A metal cap grips the fingertip of a haptic glove, and between its upper jaw and the finger goes a piece that keeps the jaw off the root of the nail and carries a taut strip over the last joint. Measured from that joint, x toward the tip and z up, the fingertip's radius tapers from 7.5 mm to 6.5 at x = 17; the jaw starts at x = 5 with a lip rounded to 0.8 mm, and its flat underside lies at z = 8; the rubber lining leaves a gap 12.2 mm wide up to x = 14.1; and behind the jaw a stretch cover lies with its inside 9.1 mm from the axis. The strip pushes down behind the jaw by up to 52 N, against sweaty skin, and four fingers a glove make 200 pieces a year.

There is only about 1 mm between finger and jaw, so the piece is a thin hollowed block there and grows into a thicker tail where the strip presses. Under the jaw it fills the gap to z = 8, 12 mm wide and up to x = 14. Behind the jaw the tail rises to a radius of 9.1 mm, to lie right under the cover. The step between them stands 0.1 mm behind the jaw and sets the saddle's place for bonding.

The hollow is 0.2 mm tighter than the fingertip, so that it presses the finger on to its pad. It bears on a width of about 9.4 mm, and on a length of 12.8 mm ahead of its rounded rear edge; over 9.4 x 12.8 mm, 52 N is about 0.43 MPa on average. The sides stop at z = 5 and leave the finger's flanks free. There they are at least 0.7 mm wide up to the rounded edge; sides down to z = 4.2 would bear on 10.9 mm, but thin out to a sharp 0.05 mm at the rear.

I print it in PA12 and tumble it smooth. The tail's outer rear edge is rounded to 0.7 mm, where cover and strip bend over it. The inner rear edge is rounded to 0.7 mm too, because the strip presses it on the finger just there, and a square edge would be too sharp for the skin. The 1.8 mm wall has room for both, with about 0.5 mm left flat between them.

CAD program (CadQuery, mm):

```python
"""End saddle. Bonded under the cap's upper jaw, which it keeps off the nail's root; it presses the fingertip on its pad, and its tail carries the strip."""

import math
import cadquery as cq

END_BEND = {"index": 17, "middle": 17, "ring": 17, "little": 17, "thumb": -12}
FINGERS = ["index", "middle", "ring", "little"]
# joint_r, end_r, length, more: how much further out each jaw of its cap stands
TIPS = dict.fromkeys(FINGERS, (7.5, 6.5, 17, 0)) | {"thumb": (9.2, 8.4, 15, 2)}
COVER_T = 0.5
AT_END = (10.9, 9.6)
SADDLE_BACK = 0.5
SADDLE_EDGE_R = 0.7
END_SADDLE_L, END_SADDLE_W, END_SADDLE_GRIP, END_SADDLE_LOW = 14, 12, 0.2, 5  # the last: where the sides stop, before they grow thin
CAP_REAR = 5
SLOT_TOP = 8


def span(x0, x1, y0, y1, z0, z1):
    """A block between these faces."""
    return cq.Workplane("XY").box(x1 - x0, y1 - y0, z1 - z0, centered=False).translate((x0, y0, z0))


name = "index"

joint_r, end_r, length, more = TIPS[name]
top, half = AT_END[1] + more - COVER_T, END_SADDLE_W / 2
rear = max(SADDLE_BACK, -top * math.sin(math.radians(END_BEND[name])))

# room for the fingertip
fingertip = (
    cq.Workplane("XY")
    .polyline([
        (0, 0),
        (0, joint_r - END_SADDLE_GRIP),
        (length, end_r - END_SADDLE_GRIP),
        (length, 0),
    ])
    .close()
    .revolve(360, (0, 0, 0), (1, 0, 0))
)

saddle = (
    cq.Workplane("YZ", origin=(rear, 0, 0))
    .circle(top)
    .extrude(CAP_REAR - 0.1 - rear)
    .union(span(CAP_REAR - 0.1, END_SADDLE_L, -half, half, END_SADDLE_LOW, SLOT_TOP + more))
    .cut(fingertip)
    .faces("<X").edges().fillet(SADDLE_EDGE_R)  # both rear edges: outside for cover and strip, inside for the skin
    .intersect(span(0, END_SADDLE_L, -half, half, END_SADDLE_LOW, 20))
)

result = saddle
```
